- Carries the upright mist pipe of a disinfection robot on the tank's chimney. Pulled off by hand with the pipe, to free the lid for filling.
- Datum: top face of the chimney's neck, z = 0, on its axis.
- Neck: 70 mm outside, bore 64.4 mm at the top, narrowing by 0.6 degrees a side, with a lead-in for the O-ring that opens to 66 mm at the mouth. Two opposite notches, 6.4 mm wide and 5.5 mm deep.
- O-ring for the neck's bore: 60 x 2 mm.
- Lid: flat top at z = -2, with a 72 mm hole. It must carry no load.
- Pipe: PVC, 70 mm outside, 2 mm wall, 408 mm long, joined for good, lower end at z = 3.
- Turning the pipe's mouth by hand gives up to 2 N m about the axis.
- Condensate running down the pipe must return to the chimney.
- 1,000 a year.

PVC lets the pipe be fixed with solvent cement, so the collar is moulded in the same plastic. The pipe enters a socket of 70.2 mm that opens slightly towards its mouth, 34.5 mm deep, which keeps it upright.

Below, a spigot reaches 27 mm into the neck. Condensate runs from the pipe over a sloping ledge into the spigot's 58 mm bore and drips off its lower edge inside the chimney. The O-ring's groove leaves 1.68 mm for the 2 mm ring, 16 percent of squeeze. That seals, and still pulls out by hand. Two jaws in the mould form the groove.

Two 6 mm keys drop into the neck's notches. At 2 N m each carries about 30 N, so the O-ring needn't resist the twist.

The skirt is a rounded square of 114 mm that closes in to 82 mm at the pipe. It ends 0.5 mm above the lid, so the neck takes the weight.

CAD program (build123d, mm):

```python
"""Collar. Takes the pipe in a tapered socket. Its spigot plugs into the chimney's neck, so that condensate drips back inside;
an O-ring seals and holds it, and two keys take the torque of turning the mouth. z = 0 is the skirt's lower edge, 1.5 below the top face of the chimney's neck."""

import math
from build123d import *

UPPER_H = 221
WALL, DRAFT = 3, 0.6  # wall thickness, and the draft in degrees a side
LEAN = math.tan(math.radians(DRAFT))
TANK_TOP = 193
PIPE_D = 70
PIPE_WALL = 2
PIPE_Z = UPPER_H + 5
COLLAR_W, COLLAR_R, COLLAR_SKIRT, COLLAR_NECK, COLLAR_H = 114, 38, 10, 82, 42
COLLAR_Z, NECK_TOP = UPPER_H + 0.5, PIPE_Z - WALL  # the collar stands on the chimney's neck, just clear of the lid
NECK_D, NECK_BORE, SPIGOT_LOW = 70, 64.4, TANK_TOP + 3  # at the neck's top, and the drip edge of the collar's spigot
KEY_W, KEY_H, COLLAR_SEAL, COLLAR_SEAL_Z = 6, 5, (60, 2), SPIGOT_LOW + 8
SOCKET_D = PIPE_D + 0.2
UP = (0, 0, 1)
FORWARD = (0, -1, 0)
X_PLUS = (1, 0, 0)
CUT = Mode.SUBTRACT


def level(z):
    return Plane.XY.offset(z)


def raise_up(sketch, plane, amount, taper, mode):
    """Extrudes along the plane's normal, or against it; a positive taper narrows on the way."""
    for face in sketch.faces():
        way = plane.z_dir * math.copysign(1, amount)
        extrude(face if face.normal_at().dot(way) > 0 else -face, abs(amount), taper=taper, mode=mode)


def pad(plane, us, vs, amount, radius=0, taper=0, mode=Mode.ADD):
    """A rectangle from us[0] to us[1] and vs[0] to vs[1], with round corners, extruded."""
    with BuildSketch(plane) as outline:
        with Locations((sum(us) / 2, sum(vs) / 2)):
            if radius:
                RectangleRounded(us[1] - us[0], vs[1] - vs[0], radius)
            else:
                Rectangle(us[1] - us[0], vs[1] - vs[0])
    raise_up(outline.sketch, plane, amount, taper, mode)


def turned(profile, at=(0, 0), mode=Mode.ADD):
    """Revolves (radius, z) corners about the upright through at."""
    with BuildSketch(Plane((*at, 0), x_dir=X_PLUS, z_dir=FORWARD)) as section:
        Polygon(*profile, align=None)
    revolve(section.sketch, Axis((*at, 0), UP), mode=mode)


def both(size, middle=0):
    return (middle - size, middle + size)


def drafted(d, rise):
    """What is left of a diameter after a rise with draft."""
    return d - 2 * rise * LEAN


def collar_form(inset):
    """A rounded square on the lid that closes in to a circle at the pipe."""
    sections = [(0, COLLAR_W, COLLAR_R), (COLLAR_SKIRT - inset / 3, COLLAR_W - 0.6, COLLAR_R - 0.3), (COLLAR_H - 2 * inset, COLLAR_NECK + 2 * inset, COLLAR_NECK / 2 - 0.5 + 0.4 * inset)]
    with BuildPart() as form:
        for z, width, radius in sections:
            with BuildSketch(level(z)):
                RectangleRounded(width - 2 * inset, width - 2 * inset, radius - inset)
        loft(ruled=True)
    return form.part


r, stop, seat, low, rim = SOCKET_D / 2, PIPE_Z - COLLAR_Z, NECK_TOP - COLLAR_Z, SPIGOT_LOW - COLLAR_Z, COLLAR_H - WALL
outer, bore = drafted(NECK_BORE, seat - low) / 2 - 0.15, NECK_BORE / 2 - 3.3
seal, cord = COLLAR_SEAL_Z - COLLAR_Z, COLLAR_SEAL[1]
root = drafted(NECK_BORE, NECK_TOP - COLLAR_SEAL_Z) / 2 - 0.84 * cord  # 16 percent of squeeze
with BuildPart() as collar:
    add(collar_form(0))
    add(collar_form(WALL), mode=CUT)
    turned([(0, low), (outer - 1, low), (outer, low + 2.5), (NECK_BORE / 2 - 0.15, seat), (r + 2.7, seat), (r + 3.2, rim), (0, rim)])
    pad(level(seat), both(KEY_W / 2), both(NECK_D / 2 - 0.1), -KEY_H, radius=0.5, taper=3)
    turned([(0, low), (drafted(2 * bore, seat - low) / 2, low), (bore, seat - 1), (r - PIPE_WALL, stop), (r, stop), (r + 0.35, rim - 0.7), (r + 1, rim), (r + 3.6, rim), (r + 3.8, COLLAR_H), (0, COLLAR_H)], mode=CUT)
    turned([(root, seal - 0.65 * cord), (r, seal - 0.8 * cord), (r, seal + 0.8 * cord), (root, seal + 0.65 * cord)], mode=CUT)

result = collar.part
```
